- Forms the narrow edge of a shallow box on each side of a test cabinet. Two per cabinet, 60 a year.
- Datum: the lower rear corner of the box's flat outer plate.
- That plate is 1.5 mm steel, 560.5 mm long and 416 high. Its upper front corner has a radius of 80 mm, its upper rear corner one of 3 mm. The part follows its rear, top and front edges; the bottom stays open.
- The cabinet's side wall lies 53.5 mm behind the plate's inner face.
- A steel bar and floor plate fill the bottom of the box, to within 4 mm of the plate's front edge and 3 mm of its rear edge.
- The box needs an M4 earth stud, 208 mm up its rear edge.
- It gets knocks from shoes and chairs. No press tools.

One strip can go round all three edges, which leaves no joints at the corners to grind. It is 1.5 mm DC01, like the plate, so the two weld together evenly and take the same paint.

The strip is 53.5 mm wide, to fill the space up to the cabinet's wall. Its flat length is about 1,355 mm: the two legs, the top and the two corners.

The corners are made in different ways. The rear one is a plain brake bend with a 1.5 mm inner radius, 3 mm outside, like the plate's own corner. The front one, 80 mm outside, is rolled. Neither needs a special tool.

At 1.5 mm the strip clears the bar and floor plate at both ends. The 4 mm hole for the earth stud is cut while the strip is flat.

CAD program (build123d, mm):

```python
"""Cover band. x runs to the rear and z up from the ground; the plate's lower rear corner lies at x = 329.5, z = 92, and y = 0 is the middle of the strip's width."""

import math
from functools import cache
from build123d import *

ADD = Mode.ADD
CUT = Mode.SUBTRACT
CENTRE = ((0, 0),)
WAY = {"x": Vector(1, 0, 0), "y": Vector(0, 1, 0), "z": Vector(0, 0, 1)}


def level(axis, at):
    return {"x": Plane.YZ.offset(at), "y": Plane.XZ.offset(-at), "z": Plane.XY.offset(at)}[axis]


def figure(*points):
    """A polygon; a third number rounds that corner."""
    with BuildSketch() as sketch:
        add(Face(Wire.make_polygon([p[:2] for p in points])))
        for u, v, *r in points:
            if r:
                fillet(sketch.vertices().sort_by_distance((u, v, 0))[0], r[0])
    return sketch.sketch


def block(axis, a, b, sketch, mode=ADD):
    extrude(level(axis, a) * sketch, amount=abs(b - a), dir=WAY[axis] * math.copysign(1, b - a), mode=mode)


def rounds(axis, a, b, d, spots=CENTRE, mode=ADD):
    block(axis, a, b, Sketch([Face(Wire.make_circle(d / 2, Plane((*spot, 0)))) for spot in spots]), mode)


def holes(axis, a, b, d, spots=CENTRE):
    rounds(axis, a, b, d, spots, CUT)


SHEET = 1.5
BODY_HALF = 200
INNER = BODY_HALF - SHEET
SILL = (55, 25)
COVER_FRONT, COVER_REAR, COVER_LOW, COVER_TOP, COVER_R = -231, 329.5, 92, 508, 80
COVER_OUT = INNER + SILL[0] + SHEET
BAND_EARTH = 300  # height of the earth stud above the ground, 208 above the plate's lower edge
STUD_D = 4


def strip(points, thick):
    """The section of a bent sheet: its outer face runs through points, with the metal on their left; a third number is a bend's inner radius."""
    ways = [(Vector(*b[:2]) - Vector(*a[:2])).normalized() for a, b in zip(points, points[1:])]
    outer, inner = [], []
    for (u, v, *r), before, after in zip(points, [ways[0], *ways], [*ways, ways[-1]]):
        shift = Vector(-before.Y - after.Y, before.X + after.X) * (thick / (1 + before.dot(after)))
        radii = ([r[0] + thick], r) if r else ([], [])
        radii = radii if before.cross(after).Z > 0 else radii[::-1]
        outer.append((u, v, *radii[0]))
        inner.append((u + shift.X, v + shift.Y, *radii[1]))
    return figure(*outer, *inner[::-1])


BAND = COVER_OUT - SHEET - BODY_HALF


@cache
def make_cover_band():
    with BuildPart() as band:
        block("y", -BAND / 2, BAND / 2, strip([(COVER_REAR, COVER_LOW), (COVER_REAR, COVER_TOP, SHEET), (COVER_FRONT, COVER_TOP, COVER_R - SHEET), (COVER_FRONT, COVER_LOW)], SHEET))
        holes("x", COVER_REAR - SHEET, COVER_REAR, STUD_D, [(0, BAND_EARTH)])
    return band.part


result = make_cover_band()
```
